A servo motor's stator is a ring of twelve teeth, each wound on its own before the ring is closed. This is one sheet of one tooth.
- The stack for a tooth is 60 mm long and must hold together while it is handled and wound.
- A stack is 119 of these sheets and one end sheet, a part of its own, which is pierced where these are dimpled and so parts one stack from the next.
- The closed ring is squeezed into a frame of 120 mm bore with 0.18 mm of interference, and must stay together before that, while it is potted.
- Rotor: 66 mm across, ten poles, centred within 0.04 mm.
- Coil: 32 turns of wire 1.42 mm thick over a 0.5 mm liner.
- An insulating cap at each end of the stack has pegs of 1.9 and 2.9 mm at radii 41 and 54.5 mm.
- A 4 mm dowel reaches in from the frame to radius 58.2 mm and stops the ring from turning.
- The field alternates at 167 Hz at the rated speed.
- About 14.3 million a year.

At 14 million a year only a progressive die will do, and it should also do the stacking. Three dimples, 3 mm square and 0.25 mm deep, are pressed into the sheet before, so whole stacks leave the die. The sheet is 0.5 mm M400-50A, thin enough for 167 Hz.

The tooth is 11.5 mm wide. Its flux splits both ways in the yoke, which is 5.8 mm thick at the joints, half the tooth. The shoe widens to 14.5 mm, and a 67.5 mm bore leaves a gap of 0.75 mm.

One edge has a round tongue of 2.4 mm and the other its groove, with 0.06 mm of play. The tongue's centre lies 0.7 mm beyond the joint, so its neck is narrower than its head and it hooks. Segments slide together along the axis and can't be pulled apart sideways. A groove in the back takes the dowel, and two holes take the pegs.

CAD program (CadQuery, mm):

```python
"""Stator lamination. Three half-sheared dimples are pressed into the pits of the next sheet."""

import math
import cadquery as cq

FRAME_SHRINK = 0.18  # the frame grips the stator up to 150 C, and up to 125 C with its bore at the top of H7
DRAFT = 1.5
STATOR_PIN_D = 4
STATOR_PIN_L = 6
STATOR_PIN_PLAY = 0.04
SLOTS = 12
STATOR_D = 120
STATOR_BORE = 67.5
SHEET_T = 0.5
TOOTH_W, SHOE_W, SHOE_TIP_X, SLOT_X, YOKE_X, YOKE_R = 11.5, 14.5, 34.2, 36.2, 52.4, 0.3
TONGUE_AT, TONGUE_D, TONGUE_OUT, TONGUE_PLAY = 57, 2.4, 0.7, 0.06  # the tongue's centre lies beyond the joint, so it hooks
BACK_GROOVE_X = 58  # floor of the groove by which the winder holds a segment and the dowel keys it
DIMPLES, DIMPLE, DIMPLE_H = ((47, 0), (55.5, -8), (55.5, 8)), (3, 3), 0.25  # the interlocks' places, length and width, and depth
PEGS = ((41, 2), (54.5, 3))
ON_BASE = (True, True, False)


def polar(d, turn):
    """The point on a circle of diameter d."""
    return d / 2 * math.cos(math.radians(turn)), d / 2 * math.sin(math.radians(turn))


def lean(height, angle=DRAFT):
    """What a drafted wall loses over its height."""
    return height * math.tan(math.radians(angle))


def lamination():
    """Yoke, tooth and shoe, with a hooked tongue on one edge, its groove in the other, and a groove in the back.
    Twelve butt to a ring that is FRAME_SHRINK over the frame's bore; as fitted"""
    half, far, centre = 180 / SLOTS, STATOR_D / 2 + 5, -FRAME_SHRINK / 4  # the free ring's centre
    hook = math.degrees(TONGUE_OUT / TONGUE_AT)
    side = [(STATOR_BORE / 2 - 3, SHOE_W / 2), (SHOE_TIP_X, SHOE_W / 2), (SLOT_X, TOOTH_W / 2), (YOKE_X, TOOTH_W / 2),
            (YOKE_X, lean(YOKE_X - centre, half)), (far, lean(far - centre, half))]
    yoke_corners = cq.selectors.BoxSelector((YOKE_X - 1, -TOOTH_W / 2 - 1, -1), (YOKE_X + 1, TOOTH_W / 2 + 1, SHEET_T + 1))
    ring = cq.Workplane("XY", origin=(centre, 0, 0))
    flat = (
        cq.Workplane("XY")
        .polyline([(x, -y) for x, y in side] + side[::-1])
        .close()
        .extrude(SHEET_T)
        .edges("|Z")
        .edges(yoke_corners)
        .fillet(YOKE_R)
        .cut(cq.Workplane("XY").circle(STATOR_BORE / 2).extrude(SHEET_T))
        .intersect(ring.circle((STATOR_D + FRAME_SHRINK) / 2).extrude(SHEET_T))
        .union(ring.moveTo(*polar(2 * TONGUE_AT, hook + half)).circle(TONGUE_D / 2).extrude(SHEET_T))
        .cut(ring.moveTo(*polar(2 * TONGUE_AT, hook - half)).circle((TONGUE_D + TONGUE_PLAY) / 2).extrude(SHEET_T))
        .cut(
            cq.Workplane("XY", origin=(BACK_GROOVE_X, 0, 0))
            .box(STATOR_PIN_L, STATOR_PIN_D + STATOR_PIN_PLAY, SHEET_T, centered=(False, True, False))
        )
    )
    for x, d in PEGS:
        flat = flat.cut(cq.Workplane("XY").moveTo(x, 0).circle(d / 2).extrude(SHEET_T))
    return flat


dimples = cq.Workplane("XY").pushPoints(DIMPLES)
sheet = (
    lamination()
    .union(dimples.box(*DIMPLE, SHEET_T + DIMPLE_H, centered=ON_BASE))
    .cut(dimples.box(*DIMPLE, DIMPLE_H, centered=ON_BASE))
)

result = sheet
```
